- Sits behind a wafer box's door and presses 25 wafers, 300 x 0.775 mm, to the rear. Origin: middle of the door's face; depths inward.
- Wafers: pitch 10, centred on the door. Front edges at depth 19 when shut. Push each with about 3 N for months, and guide its edge up by up to 2 mm. Touch only the edge.
- Door: two slots at x ±44, 2.26 wide at depth 10.5, tapering to 2.0 at depth 3. Walls end them at y ±128.1 at depth 10.5, ±128.0 at depth 3. A fixed rib, 2.5 wide, stands at x 0 up to depth 19.3, notched to depth 17.8 at each wafer.
- Four staples at x ±30, 10.5 wide inside, inner face y ±128.5, to catch under at depth 28; they end at depth 30.5.
- Renewed by hand without tools; washed at 70 °C; no metal.
- 100,000 a year.

Months of steady push without metal call for a plastic spring at low stress. PC is stiff and creeps little if the stress stays low, and one injection moulding gives all 50 fingers.

Each wafer gets two fingers, one each side of the fixed rib, bent by up to 3.8 mm. A finger carries 1.5 N. It is 1.5 mm thick at the pad and 2 to 2.3 mm further out, so the stress stays fairly even: near the frame 1.5 N x 32 mm / (8 x 2.07² / 6) = 8.4 MPa. That is the lasting load. A new finger gives only about 1.4 mm per newton, so at the full 3.8 mm it pushes with 3.8 / 1.4 = 2.7 N, a wafer gets 5.4 N, and the stress is 15 MPa, a quarter of PC's yield stress. The push drops as the door bows and the plastic relaxes. Measure it in a full box before the mould is finished: 1 mm less preload takes 1.4 N off a wafer. Large blends ease the neck and the heel.

The pads have V grooves 4.5 mm deep that guide an edge upward. They are tilted by 4 degrees, which the bending takes out.

Blades under the frame's rails fill the tapered slots almost without play and stop 0.7 mm above their floor, so the frame seats on the slots' edges. Four clips catch under the staples and have tabs to free them by.

The part in FreeCAD (millimetres):

```python
"""Front retainer. A frame with two rows of 25 spring fingers, each with a grooved pad. Its seat is z = 0, and the wafers lie toward -z."""

import math

import FreeCAD as App
import Part
from FreeCAD import Vector

DRAFT = 1
BARB, SNAP_GAP = 0.8, 0.1  # how far a snap hook catches, and the room under it
BLEND = 1
FACE_Y = 166
REG_Y = 105
WAFER_R = 150
SLOTS = 25
PITCH = 10
SET_BACK = 3
SEAT = 0.2
LEDGE = 28
DOOR_WALL = 3
PAD_R = 26
FRAME_W, FRAME_H, FRAME_RAIL = 90.25, 256, 6.5
LEAF = [(4, 4.25), (9, 4.25), (13, 2), (25, 2), (32, 4), (40.7, 4)]  # a finger, from its pad to the frame: x, half width
LEAF_T = (1.5, 1.5, 1.5, 2.3, 2, 2.1)  # its thickness at each of these, for an even stress
LEAF_R, HEEL_R = 10, 2.5  # blends at both ends of a finger's neck, and where its leg meets the frame
FRAME_T, FRAME_DEPTH, LEAF_LEG = 2.5, 10.5, 9.2
BLADE_T = 2.25
BLADE_H = 6.8
PAD_VEE, PAD_MOUTH, PAD_TILT = 4.5, 3.6, 4  # a pad's groove: depth, half width, and the slope that bending takes out
PRELOAD = 3.8
CLIP_X, CLIP_W, CLIP_T, CLIP_TOP = 30, 10, 1.8, 30.5  # four clips catch under the door's staples, which end at depth CLIP_TOP
STAPLE_Y = REG_Y + PAD_R - DOOR_WALL + 0.5


def prism(points, along):
    """Extrudes a polygon along a vector."""
    return Part.Face(Part.makePolygon(points + points[:1])).extrude(along)


def drafted(points, z, amount, angle, blends):
    """Extrudes a counterclockwise outline up from height z with draft: at a positive angle it narrows as it leaves its plane.
    blends holds the radii of inner corners, by their index."""
    normals = []
    for p, q in zip(points, points[1:] + points[:1]):
        normals.append(Vector(q.y - p.y, p.x - q.x, 0).normalize())
    levels = [(z, 0), (z + amount, -amount * math.tan(math.radians(angle)))]  # height, outward offset

    faces, corners = [], []
    for i, p in enumerate(points):
        a, b = normals[i - 1], normals[i]
        miter = (a + b) * (1 / (1 + a.dot(b)))
        r = blends.get(i, 0)
        centre = p + miter * r
        directions = (a, (a + b).normalize(), b) if r else (miter,)
        near, far = [[centre + d * (grow - r) + Vector(0, 0, h) for d in directions] for h, grow in levels]
        corners.append((near, far))
        if r:
            turn = math.degrees(a.getAngle(b))
            faces.append(Part.makeLine(near[0], far[0]).revolve(centre, Vector(0, 0, -1), turn))

    rims = ([], [])
    for here, there in zip(corners, corners[1:] + corners[:1]):
        side = [here[0][-1], there[0][0], there[1][0], here[1][-1], here[0][-1]]
        faces.append(Part.Face(Part.makePolygon(side)))
        for rim, start, end in zip(rims, here, there):
            if len(start) == 3:
                rim.append(Part.Arc(*start).toShape())
            rim.append(Part.makeLine(start[-1], end[0]))
    faces += [Part.Face(Part.Wire(rim)) for rim in rims]
    return Part.Solid(Part.Shell(faces))


def patch(x0, x1, y0, y1, z, amount, angle=DRAFT):
    """A block on a rectangle given by its sides, with draft: it narrows as it leaves height z."""
    inset = abs(amount) * math.tan(math.radians(angle))
    (low, a), (high, b) = sorted([(z, 0), (z + amount, inset)])
    # A wedge rises along y, so it is drawn lying down and then turned up
    wedge = Part.makeWedge(x0 + a, low, a - y1, b - y1, x0 + b, x1 - a, high, -y0 - a, -y0 - b, x1 - b)
    return wedge.rotated(Vector(0, 0, 0), Vector(1, 0, 0), 90)


def behind_fingers():
    """The opening of the front retainer's frame, up to the backs of its fingers."""
    x, y = FRAME_W / 2 - FRAME_RAIL, (SLOTS * PITCH + 1.5) / 2
    opening = patch(-x, x, -y, y, 0, -LEAF_LEG, 2 * DRAFT)
    edges = [e for e in opening.Edges if e.BoundBox.ZMax < 0.1 - LEAF_LEG and e.BoundBox.XLength < 0.1]
    return opening.makeFillet(2 * BLEND, edges)


root, catch = FACE_Y - WAFER_R + SET_BACK - SEAT + PRELOAD - FRAME_DEPTH, FRAME_DEPTH + SNAP_GAP - LEDGE
groove = App.Placement(Vector((LEAF[0][0] + LEAF[1][0]) / 2, 0, -root), App.Rotation(Vector(0, 1, 0), -PAD_TILT))
height = LEAF_LEG + max(LEAF_T)

# Tapered leaf on its leg
outline = [Vector(x, -y, 0) for x, y in LEAF] + [Vector(x, y, 0) for x, y in reversed(LEAF)]
finger = drafted(outline, -height, height, -DRAFT, {i: LEAF_R for i in (2, 3, 8, 9)})
face = [Vector(x, -PITCH / 2, -LEAF_LEG - t) for (x, _), t in zip(LEAF, LEAF_T)]
face += [Vector(FRAME_W / 2, -PITCH / 2, -height - 1), Vector(0, -PITCH / 2, -height - 1)]
finger = finger.cut(prism(face, Vector(0, PITCH, 0)))

# Grooved pad
pad = patch(LEAF[0][0], LEAF[1][0], -LEAF[0][1], LEAF[0][1], -LEAF_LEG, -PITCH)
vee = [
    (0, 0),
    (-PAD_MOUTH, -PAD_VEE),
    (-PITCH, -PAD_VEE),
    (-PITCH, -PITCH),
    (PITCH, -PITCH),
    (PITCH, -PAD_VEE),
    (PAD_MOUTH, -PAD_VEE),
]
vee = prism([Vector(-PITCH / 2, y, z) for y, z in vee], Vector(PITCH, 0, 0))
finger = finger.fuse(pad).cut(vee.transformed(groove.toMatrix())).removeSplitter()
pair = [finger, finger.mirror(Vector(0, 0, 0), Vector(1, 0, 0))]

# A clip at each corner, with a square shoulder and a tab to free it by
edge, tip, top = FRAME_H / 2, STAPLE_Y + 0.1 + BARB, FRAME_DEPTH - CLIP_TOP - 1
outside = [(edge, 0), (edge + 0.2, catch + 3), (tip, catch + 0.5), (tip, catch), (edge + 0.2, catch), (edge + 0.1, top)]
section = outside + [(edge + 0.3 - CLIP_T, top), (edge - CLIP_T, 0)]
clips = []
for x in (-CLIP_X, CLIP_X):
    clip = prism([Vector(x - CLIP_W / 2, y, z) for y, z in section], Vector(CLIP_W, 0, 0))
    clips += [clip, clip.mirror(Vector(0, 0, 0), Vector(0, 1, 0))]

# Frame, with a blade under each rail
frame = patch(-FRAME_W / 2, FRAME_W / 2, -FRAME_H / 2, FRAME_H / 2, 0, -FRAME_T)
blades = []
for x in (-FRAME_W / 2, FRAME_W / 2 - BLADE_T):
    blades.append(patch(x, x + BLADE_T, -FRAME_H / 2, FRAME_H / 2, 0, BLADE_H))
fingers = [f.translated(Vector(0, (i - (SLOTS - 1) / 2) * PITCH, 0)) for i in range(SLOTS) for f in pair]
body = frame.multiFuse(clips + blades + fingers).removeSplitter()
body = body.cut(behind_fingers()).removeSplitter()
on_frame = [e for e in body.Edges if abs(e.CenterOfMass.z + FRAME_T) < 0.1]
heels = [e for e in on_frame if 0 < abs(e.CenterOfMass.x) - LEAF[-1][0] < 1 and e.BoundBox.XLength < 0.1]

result = body.makeFillet(HEEL_R, heels)
Part.show(result)
```
